Each side of a robot's forearm has a toothed belt drive, open to the outside, and this lid shuts it in. Measure from the wrist's cross axis and from the forearm's flat side face. The face's outline is a 65 mm radius about the axis that tapers to ±49 mm, 236 mm behind, where its corners have a 24 mm radius. One pulley turns on the axis, the other 132.5 mm behind it on one side and 195 mm on the other; both are 40 mm across, and the drive stands 15.8 mm proud. About the axis the face has a 108 mm opening, and from 98 to 228 mm behind it one up to 84 mm high. M4 threads are at (−206, ±41), (−90, ±51.5), (24.2, ±54.4) and (59.5, 0). A gasket, 1.2 mm when squeezed, lies between. One design must serve both sides. It meets splashes and knocks. 800 a year.

Because one lid serves both belt lengths, its bay has to reach past the far pulley at 195 mm; it ends at 226. I mill it from 6061 plate in two set-ups. The shape is flat enough that little is gained from a casting, and the sealing face comes out true.

The lid is 19 mm high with a bay 16 deep. With the gasket that gives 17.2 mm over a drive of 15.8, so 1.4 mm of clearance, under a 3 mm roof that stands knocks. The outline follows the forearm's face. Round the axis a rim of 12 mm is left for gasket and screws.

The seven screw heads sit in 8 mm counterbores on seats 11 mm up, wholly below the top. The upper edge is rounded by 6 mm, so nothing catches on it as the arm swings past a fixture.

CAD program (build123d, mm):

```python
"""Side cover. x = 0 is the wrist's cross axis; z = 0 is the underside, which lies on the gasket, 1.2 mm outside the forearm's face.
The CHEEK values count x from a point 822 mm behind that axis."""

import math
from collections import namedtuple
from build123d import *

FOREARM_LENGTH = 822
LEAD = 0.8
POINT = 140  # drills
PITCH = {3: 0.5, 4: 0.7, 5: 0.8, 6: 1, 8: 1.25, 10: 1.5, 12: 1.75, 16: 1.5, 20: 1.5, 25: 1.5}
CLEAR = {3: 3.4, 4: 4.5, 5: 5.5, 6: 6.6, 8: 9, 10: 11, 12: 13.5}


def up(z, x=0, y=0):
    return Plane((x, y, z), (1, 0, 0), (0, 0, 1))


def down(z, x=0, y=0):
    return Plane((x, y, z), (1, 0, 0), (0, 0, -1))


def polar(r, angle, at=(0, 0)):
    return (at[0] + r * math.cos(math.radians(angle)), at[1] + r * math.sin(math.radians(angle)))


def paired(points):
    """Points and their mirror images about x, in order round an outline."""
    return [*points, *[(p[0], -p[1], *p[2:]) for p in reversed(points) if p[1]]]


def outline(corners):
    """A face through corners (x, y), or (x, y, radius) where they are rounded."""
    turns = []
    for a, b, c in zip(corners[-1:] + corners[:-1], corners, corners[1:] + corners[:1]):
        p, r = Vector(b[:2]), b[2] if len(b) > 2 else 0
        u, v = (Vector(a[:2]) - p).normalized(), (Vector(c[:2]) - p).normalized()
        half = math.radians(u.get_angle(v)) / 2
        turns.append((p + u * (r / math.tan(half)), p + (u + v).normalized() * (r / math.sin(half) - r), p + v * (r / math.tan(half))) if r else (p,))
    edges = []
    for turn, following in zip(turns, turns[1:] + turns[:1]):
        if len(turn) > 1:
            edges.append(Edge.make_three_point_arc(*turn))
        if (following[0] - turn[-1]).length > 1e-6:
            edges.append(Edge.make_line(turn[-1], following[0]))
    face = Face(Wire(edges))
    return face if face.normal_at().Z > 0 else -face


def wrapped(wheels):
    """The face inside a cord drawn anticlockwise round circles (x, y, radius)."""
    normals = [math.degrees(math.atan2(b[1] - a[1], b[0] - a[0]) - math.acos((a[2] - b[2]) / math.dist(a[:2], b[:2]))) for a, b in zip(wheels, wheels[1:] + wheels[:1])]
    edges = []
    for wheel, following, come, go in zip(wheels, wheels[1:] + wheels[:1], normals[-1:] + normals[:-1], normals):
        edges.append(Edge.make_three_point_arc(*(polar(wheel[2], come + (go - come) % 360 * t, wheel) for t in (0, 0.5, 1))))
        edges.append(Edge.make_line(polar(wheel[2], go, wheel), polar(following[2], go, following)))
    return Face(Wire(edges))


def revolved(profile, at=Plane.XY):
    return Solid.revolve(Plane.XZ * outline(profile), 360, Axis.Z).moved(at.location)


def prism(face, at, height, mode=Mode.ADD):
    extrude(at * face, height, dir=at.z_dir, mode=mode)


Milled = namedtuple("Milled", "name plane outline height")
Seat = namedtuple("Seat", "name plane d depth cored lead", defaults=(LEAD,))
Holes = namedtuple("Holes", "name plane points d depth kind sunk", defaults=("drilled", None))


def drill_of(holes):
    """Diameter and full depth of the drill that opens these holes."""
    if holes.kind == "tapped":
        return round(holes.d - PITCH[holes.d], 2), holes.depth + 2 * PITCH[holes.d]
    return (round(holes.d - 0.2, 1), holes.depth + (holes.kind == "reamed")) if "reamed" in holes.kind else (holes.d, holes.depth)


def taken_by(cut):
    """The solids that a machined feature takes away."""
    if isinstance(cut, Milled):
        return [Solid.extrude(cut.plane * cut.outline, cut.plane.z_dir * cut.height)]
    r = cut.d / 2
    if isinstance(cut, Seat):
        return [revolved([(0, 1), (r + cut.lead, 1), *([(r + cut.lead, 0), (r, -cut.lead)] if cut.lead else []), (r, -cut.depth), (0, -cut.depth)], cut.plane)]
    d, depth = drill_of(cut)
    mouth = [(0, cut.sunk[1]), (cut.sunk[0] / 2, cut.sunk[1]), (cut.sunk[0] / 2, 0), (r, 0)] if cut.sunk else [(0, 2), (r, 2)]
    pilot = [(d / 2, -cut.depth), (d / 2, -depth)] if depth > cut.depth else []
    hole = revolved([*mouth, (r, -cut.depth), *pilot, (0, -depth - d / 2 / math.tan(math.radians(POINT / 2)))])
    return [hole.moved(cut.plane.location * Pos(p)) for p in cut.points]


def machine(*cuts):
    """Faces and pockets, then seats, then holes."""
    for kind in (Milled, Seat, Holes):
        if tools := [tool for cut in cuts if isinstance(cut, kind) for tool in taken_by(cut)]:
            add(tools, mode=Mode.SUBTRACT)


CHEEK_R, CHEEK_TAIL = 65, (582, 49, 24)
CHEEK = [(CHEEK_TAIL[0] + CHEEK_TAIL[2] + 4, CHEEK_TAIL[2] - CHEEK_TAIL[1], CHEEK_TAIL[2]), (FOREARM_LENGTH, 0, CHEEK_R), (CHEEK_TAIL[0] + CHEEK_TAIL[2] + 4, CHEEK_TAIL[1] - CHEEK_TAIL[2], CHEEK_TAIL[2])]
CHEEK_SCREWS = paired([(616, 41), (732, 51.5), polar(59.5, 66, (FOREARM_LENGTH, 0)), (FOREARM_LENGTH + 59.5, 0)])
SIDE_HEIGHT, SIDE_ROOM, SIDE_EDGE, SIDE_SEAT = 19, 16, 6, 11
SIDE_SCREWS = [(x - FOREARM_LENGTH, z) for x, z in CHEEK_SCREWS]
SIDE_BAY = [(-214, -22, 12), (0, 0, 53), (-214, 22, 12)]


def side_outline():
    return wrapped([(x - FOREARM_LENGTH, z, r) for x, z, r in CHEEK])


SIDE_CUTS = [
    Milled("belt bay", down(SIDE_ROOM), wrapped(SIDE_BAY), SIDE_ROOM),
    Holes("screws", up(SIDE_SEAT), SIDE_SCREWS, CLEAR[4], SIDE_SEAT + 1, sunk=(8, SIDE_HEIGHT - SIDE_SEAT)),
]

with BuildPart() as cover:
    prism(side_outline(), Plane.XY, SIDE_HEIGHT)
    fillet(cover.faces().sort_by(Axis.Z)[-1].edges(), SIDE_EDGE)
    machine(*SIDE_CUTS)

result = cover.part
```
